The operator walks behind this vineyard machine and needs to see its red tail light. The lens fills a window in the steel rear plate.

- Rear plate 2.5 mm thick; the window is cut to suit the lens, with a sealed gap all round.
- Light centre 247 mm above ground, on the machine's centreline. The flat area available is 620 mm wide and 80 mm high.
- Behind it sits a lamp housing, 530 mm long with a 38 mm high opening, holding a 520 mm red LED strip of 5 W.
- Keep clear of four 5 mm studs at ±170 mm across, ±34 mm up and down.
- The outline should be recognisable from a distance, more than a plain bar.
- Sun, hosing and a 40 K temperature swing.
- 50 a year.

Red acrylic, 3 mm thick, passes the red light and stands sunlight. Laser cutting suits 50 a year: it needs no mould, leaves a clean edge and makes any outline free. It also leaves stress in that edge, which a sealant's primer can craze, so the lens is annealed for two hours at about 80 °C before it is sealed in.

The main bar is 498 × 12 mm, over nearly the whole length of the LED strip. A block 192 × 22 mm widens the middle and ends well inside the studs. Each end forks into two 5 mm wide prongs, which give the light its own outline. Overall it measures 526 × 37 mm, which lies inside the housing's 530 × 38 mm opening, so the strip lights the prongs too. Beyond the housing they would glow only from stray light: after dark only the block's 5 mm steps would set the lens apart from a plain bar, and the eye loses those beyond about 17 m. The prongs rise (37 − 12) / 2 = 12.5 mm from the bar, 2.5 times as much, so the eye makes out the fork to over 40 m.

Acrylic grows about 58 millionths per kelvin more than steel. Over 526 mm and 40 K that is 1.2 mm, or 0.6 mm at each end. The sealed gap must take that, so the lens needs an elastic bead at least twice as wide and no screw holes that could start cracks. Sharp inside corners could start them too, so all ten, where block and prongs meet the bar and where the prongs part, are rounded to a 1 mm radius.

The model, in CadQuery:

```python
"""Light lens, drawn flat about the light's centre: x runs across the machine, y up and down, z forward from the outer face."""

import math
import cadquery as cq


def grid(xs, ys):
    return [(x, y) for x in xs for y in ys]


def corners(x, y):
    return grid((-x, x), (-y, y))


LIGHT_X = 249  # with the fork's reach, it stays inside the lamp housing's opening
LIGHT_W = 12
LIGHT_MID, LIGHT_FORK = (192, 22), (14, 16, 5)  # the fork's reach, height and width
LENS_T = 3


def light_shape(thickness, margin=0):
    """The tail light's bar, with its wide middle and forked ends."""
    reach, height, width = LIGHT_FORK
    shape = cq.Workplane("XY").rect(2 * (LIGHT_X + margin), LIGHT_W + 2 * margin).extrude(thickness)
    middle = (
        cq.Workplane("XY")
        .rect(LIGHT_MID[0] + 2 * margin, LIGHT_MID[1] + 2 * margin)
        .extrude(thickness)
        .edges("|Z")
        .fillet(2)
    )
    shape = shape.union(middle)
    for x, y in corners(1, 1):
        fork = (
            cq.Workplane("XY")
            .center(x * (LIGHT_X - width / 2 + reach / 2), y * height / 2)
            .slot2D(
                math.hypot(reach, height) + width + 2 * margin,
                width + 2 * margin,
                x * y * math.degrees(math.atan2(height, reach)),
            )
            .extrude(thickness)
        )
        shape = shape.union(fork)
    return (
        shape.edges("|Z")
        .filter(lambda e: abs(e.Center().y) < LIGHT_W / 2 + margin + 0.1)
        .fillet(1)  # the inside corners, which could start cracks
    )


lens = light_shape(LENS_T)

result = lens
```
